This part ties the top of a crawler's front axle together, anchors the two upper suspension links and carries the steering servo's mount. Sizes run from the axle's centre line at mid-vehicle: x along the axle, v toward the gearbox, w up. The gear housing has a flat top at w = 22 from x = 18 to 41, with an M3 thread at x = 27, and a flat face at v = -7.5 with an M2.5 thread at x = 6, w = 10. The gear cover's 2 mm flange lies on the same face, its edge slanting from x = 8.7, w = 8.5 up to x = 18, w = 21. On the other side is a 14 mm tube with an M2.5 thread in its top at x = -42. A clamp, 17 mm high, sits round the tube from x = -50 outward. The link balls are 8 mm wide, centred at x = ±6, v = 14, w = 22, on one M3 bolt. The servo mount needs a flat seat and two M3 threads at x = ±16, v = 0. The links pull with up to 200 N together, fore and aft. Output is 400 a year, for use in mud and rain.

The links pull in the gap between housing and tube, so the truss is a bridge from one to the other. It is milled from 6061-T6, which is light and holds the threads for the servo mount.

The main beam is 5 mm high and 18 mm deep in the direction of pull. Over the 69 mm between the end screws, 200 N gives 200 × 69 / 4 = 3,450 N mm, or roughly 13 MPa. The top lies at w = 27, flat for the servo mount, with 5 mm of M3 thread.

At the tube end the beam steps down to a foot at w = 7, held by an M2.5 screw in a deep counterbore. This end stops at x = -49.5, as at x = -50 it would lie right against the clamp, with no gap for tolerances. A 2.5 mm front plate reaches down the housing's face for a second fixing, so the truss cannot rock on its top screw.

Two slots of 8.1 mm take the link balls. A centre lug and two outer ears support the bolt on both sides of each ball. The front has shallow 0.8 mm pockets. The inner corner of the long lower one, at x = -3, w = 9.5, has a 1 mm radius, as a cutter cannot mill it sharp.

The model, in build123d:

```python
"""Front truss."""

from build123d import *

X, Y, Z = Vector(1, 0, 0), Vector(0, 1, 0), Vector(0, 0, 1)
CLEAR = {1.6: 1.8, 2: 2.2, 2.5: 2.7, 3: 3.2, 4: 4.2}
SINK = {2.5: 5.6, 3: 6.72}  # ISO 10642 heads
BALL_W = 8
FORK_GAP = BALL_W + 0.1  # the ball slides in, and its bolt draws the ears onto it
EDGE = 0.5  # the bright chamfer on billet edges
FACE_V = -7.5
HOUSING_W = 22
TUBE_OD = 14
UPPER_EYE = (6, 14, 22)
TRUSS_TOP, TRUSS_X, TRUSS_V, TRUSS_FACE_SCREW, TRUSS_TOP_SCREW_X, TRUSS_FOOT_SCREW = 27, (-49.5, -27, 32), (-10, 8), (6, 10), 27, (-42, 9.2)  # the toe stays 0.5 mm clear of the clamp
TRUSS_BOLT = [(-37, 12, 1), (-30, 12, 2), (-25, 15.5, 2), (-24.5, 18.5, 2), (-17, 24, 1), (-24.5, 24, 2), (-30, 19.5, 2), (-30.5, 16.5, 2)]
TRUSS_FORK_X = 12.5
TRUSS_BOLT_STEP = 13
SERVO_SCREW_X = 16


def side_at(x):
    return Plane.YZ.offset(x)


def front_at(y):
    return Plane.XZ.offset(-y)


def along(origin, z, x=None):
    """A place whose z and x lie along the given directions."""
    z = Vector(z).normalized()
    x = Vector(x) if x is not None else X if abs(z.X) < 0.9 else Y
    return Location(Plane(Vector(origin), x_dir=(x - z * x.dot(z)).normalized(), z_dir=z))


def outline(plane, points):
    """A flat face through corners (u, v) or (u, v, radius)."""
    if sum(a[0] * b[1] - a[1] * b[0] for a, b in zip(points, points[1:] + points[:1])) < 0:
        points = points[::-1]
    with BuildSketch() as face:
        Polygon(*[p[:2] for p in points], align=None)
        for u, v, radius in (p for p in points if len(p) > 2):
            fillet(face.vertices().sort_by_distance((u, v, 0))[0], radius)
    return plane * face.sketch


def panel(plane, u, v, radius=0):
    """A rectangle between the two u and the two v."""
    return outline(plane, [(a, b, radius) if radius else (a, b) for a, b in ((u[0], v[0]), (u[1], v[0]), (u[1], v[1]), (u[0], v[1]))])


def cut(sketch, depth, **how):
    extrude(sketch, depth, mode=Mode.SUBTRACT, **how)


def drill(points, way, d, depth):
    with Locations(*[along(p, way) for p in points]):
        Cylinder(d / 2, depth, align=(Align.CENTER, Align.CENTER, Align.MIN), mode=Mode.SUBTRACT)


def sink(points, way, d, depth):
    """A countersunk clearance hole for a screw of size d."""
    drill(points, way, CLEAR[d], depth)
    with Locations(*[along(p, way) for p in points]):
        Cone(SINK[d] / 2, d / 2, (SINK[d] - d) / 2, align=(Align.CENTER, Align.CENTER, Align.MIN), mode=Mode.SUBTRACT)


def rim(part, axis, index):
    """The edges of the face or faces that lie lowest (0) or highest (-1) along an axis."""
    return [edge for face in part.faces().filter_by(axis).group_by(axis)[index] for edge in face.edges()]


(toe, knee, tip), (face, back), (_, v, w) = TRUSS_X, TRUSS_V, UPPER_EYE
crown, ear = [(tip, HOUSING_W), (tip, TRUSS_TOP), (knee, TRUSS_TOP, 3), (toe, 10)], FORK_GAP / 2
with BuildPart() as truss:
    extrude(outline(front_at(FACE_V), crown + [(toe, 5.2), (-6, 5.2, 2), (-3, 7.3, 2), (7, 7.3, 1), (8.7, 10.5, 2), (8.7, 14, 2), (14, HOUSING_W, 2)]), FACE_V - face)
    extrude(outline(front_at(back), crown + [(toe, TUBE_OD / 2), (-37, TUBE_OD / 2), (-37, 13.5, 3), (knee + 1, HOUSING_W, 3)]), back - FACE_V)
    chamfer(rim(truss, Axis.Y, 0), EDGE)
    for x0, x1 in ((ear - UPPER_EYE[0], UPPER_EYE[0] - ear), (UPPER_EYE[0] + ear, TRUSS_FORK_X), (-TRUSS_FORK_X, -UPPER_EYE[0] - ear)):
        extrude(outline(side_at(x0), [(back, HOUSING_W), (v - 2, w - 3.5, 2), (v + 3.5, w - 3.5, 3), (v + 3.5, w + 4, 3), (back, TRUSS_TOP)]), x1 - x0)
    for k in range(3):
        cut(outline(front_at(face), [(p[0] + k * TRUSS_BOLT_STEP, *p[1:]) for p in TRUSS_BOLT]), -0.8)
    cut(panel(front_at(face), (toe - 2, -3), (4, 9.5), 1), -0.8)  # only the corner at x = -3, w = 9.5 lies within the part
    drill([(-20, v, w)], X, CLEAR[3], 40)
    drill([(TRUSS_FACE_SCREW[0], face, TRUSS_FACE_SCREW[1])], Y, CLEAR[2.5], FACE_V - face)
    sink([(TRUSS_TOP_SCREW_X, 0, TRUSS_TOP)], -Z, 3, TRUSS_TOP - HOUSING_W)
    drill([(side * SERVO_SCREW_X, 0, HOUSING_W) for side in (1, -1)], Z, 3, TRUSS_TOP - HOUSING_W)
    drill([(TRUSS_FOOT_SCREW[0], 0, TRUSS_FOOT_SCREW[1])], Z, 5.2, TRUSS_TOP)
    drill([(TRUSS_FOOT_SCREW[0], 0, TRUSS_FOOT_SCREW[1])], -Z, CLEAR[2.5], 3)

result = truss.part
```
